A welding torch is carried beside the robot's last axis, and this part links the two. Both joints lie in one plane. Datum: centre of the joint on the robot's side; x forward, z sideways.

- **Robot side:** a flat on a Ø34 shank, with M6 threads at (-6.5, -9.5) and (6.5, 9.5), and Ø4 dowels at the other two corners of that rectangle. The flat runs from x = -19, where the shank steps up to its full round, to the shank's end at x = 16.
- **Torch side:** M6 threads at (51, 84) and (63, 84), Ø4 dowels at (43, 84) and (71, 84).
- All dowels stand 6 mm out of their faces.
- The torch's Ø30 barrel runs along x with its axis at z = 109, from x = 37 forward, and bulges past the joint plane. Behind it the Ø29 cable boot bends down toward the shank, and in the joint plane it reaches down to z = 91 near x = 0.

After a crash the torch is replaced, and the wire tip must come back to its place without new programming. Torch and cable pull with about 50 N in a hard stop. Heat and spatter come from the arc. 300 a year.

With both joints in one plane the part can be flat, so no bend or weld can put the torch out of line. It is laser-cut from 10 mm 6061 plate, and all holes are then made from the joint face in one set-up. That keeps the two dowel patterns true to each other, which is what brings the wire tip back.

At each joint one dowel sits in a reamed hole and fixes the position. The other sits in a slot that points at the first and is 1 mm longer than wide. It fixes only the angle, so small errors in spacing never stop the torch going on.

The outline is a bent arm. Its foot has an 18 mm radius round the four shank holes. The head is only 18 mm high, so its top edge at z = 93 stays clear of the barrel. The inner corner has a 12 mm radius to spread the stress, and about 19 mm of width is left beside it at the narrowest.

The part in FreeCAD (millimetres):

```python
"""Torch bracket, drawn flat with its joint face at z = 0. Here x is the brief's x plus 201, and y is the brief's z."""

import math
import FreeCAD as App
import Part
from FreeCAD import Vector

CLEAR = {3: 3.4, 4: 4.5, 5: 5.5, 6: 6.6, 8: 9, 10: 11, 12: 13.5, 16: 18}


def grid(w, h):
    return [(-w / 2, -h / 2), (w / 2, -h / 2), (w / 2, h / 2), (-w / 2, h / 2)]


def dowel_slot(at, d, depth):
    """The seat of a dowel that only clocks a piece: a slot of its width that points at the pilot or dowel which centres it."""
    (u0, v0), (u, v) = at
    slot = chain(oblong(d + DOWEL_FLOAT, d, d / 2)).extrude(Vector(0, 0, depth))
    turn = App.Rotation(Vector(0, 0, 1), math.degrees(math.atan2(v - v0, u - u0)))
    slot.Placement = App.Placement(Vector(u, v, 0), turn)
    return slot


def holes(at, d, depth):
    return [Part.makeCylinder(d / 2, depth, Vector(x, y, 0)) for x, y in at]


def oblong(w, h, r, x=0, y=0):
    """The corner circles of a rounded rectangle or slot."""
    return list(dict.fromkeys((x + u, y + v, r) for u, v in grid(w - 2 * r, h - 2 * r)))


def tangents(circles):
    """Ends of the straight lines that join circles (u, v, radius) anticlockwise; a negative radius is a hollow curve."""
    lines = []
    for (u0, v0, r0), (u1, v1, r1) in zip(circles, circles[1:] + circles[:1]):
        out = math.atan2(v1 - v0, u1 - u0) - math.acos((r0 - r1) / math.hypot(u1 - u0, v1 - v0))
        lines.append((Vector(u0 + r0 * math.cos(out), v0 + r0 * math.sin(out), 0), Vector(u1 + r1 * math.cos(out), v1 + r1 * math.sin(out), 0)))
    return lines


def chain(circles):
    """The outline that runs smoothly round the circles."""
    lines, edges = tangents(circles), []
    for (u, v, r), (a, b), (c, _) in zip(circles[1:] + circles[:1], lines, lines[1:] + lines[:1]):
        edges.append(Part.LineSegment(a, b).toShape())
        chord = c - b
        middle = Vector(u + r * chord.y / chord.Length, v - r * chord.x / chord.Length, 0)
        edges.append(Part.Arc(b, middle, c).toShape())
    return Part.Face(Part.Wire(edges))


DOWEL_FLOAT = 1  # a dowel's slot is this much longer than wide
SMALL_DOWEL = (4, 12)
BRACKET_T, BRACKET_FOOT_X, BRACKET_HEAD_X, BRACKET_HEAD_Z = 10, 201, 258, 84
BRACKET_FOOT_AT, FOOT_PINS_AT = ([(BRACKET_FOOT_X + u, v) for u, v in grid(13, 19)[k::2]] for k in (0, 1))
BRACKET_HEAD_AT, HEAD_PINS_AT = ([(BRACKET_HEAD_X + side * step, BRACKET_HEAD_Z) for side in (-1, 1)] for step in (6, 14))
BRACKET = [(BRACKET_FOOT_X, 0, 18), (223, 58, -12), (BRACKET_HEAD_X + 10, BRACKET_HEAD_Z, 9), (206, 68, 20)]
BRACKET_HOLES = holes(BRACKET_FOOT_AT + BRACKET_HEAD_AT, CLEAR[6], BRACKET_T)
BRACKET_PAIRS = [FOOT_PINS_AT, HEAD_PINS_AT[::-1]]
BRACKET_DOWELS = [
    *holes([pair[0] for pair in BRACKET_PAIRS], SMALL_DOWEL[0], BRACKET_T),
    *(dowel_slot(pair, SMALL_DOWEL[0], SMALL_DOWEL[1] / 2 + 0.5) for pair in BRACKET_PAIRS),
]

bracket = chain(BRACKET).extrude(Vector(0, 0, BRACKET_T))
bracket = bracket.cut(BRACKET_HOLES + BRACKET_DOWELS)

result = bracket
Part.show(result)
```
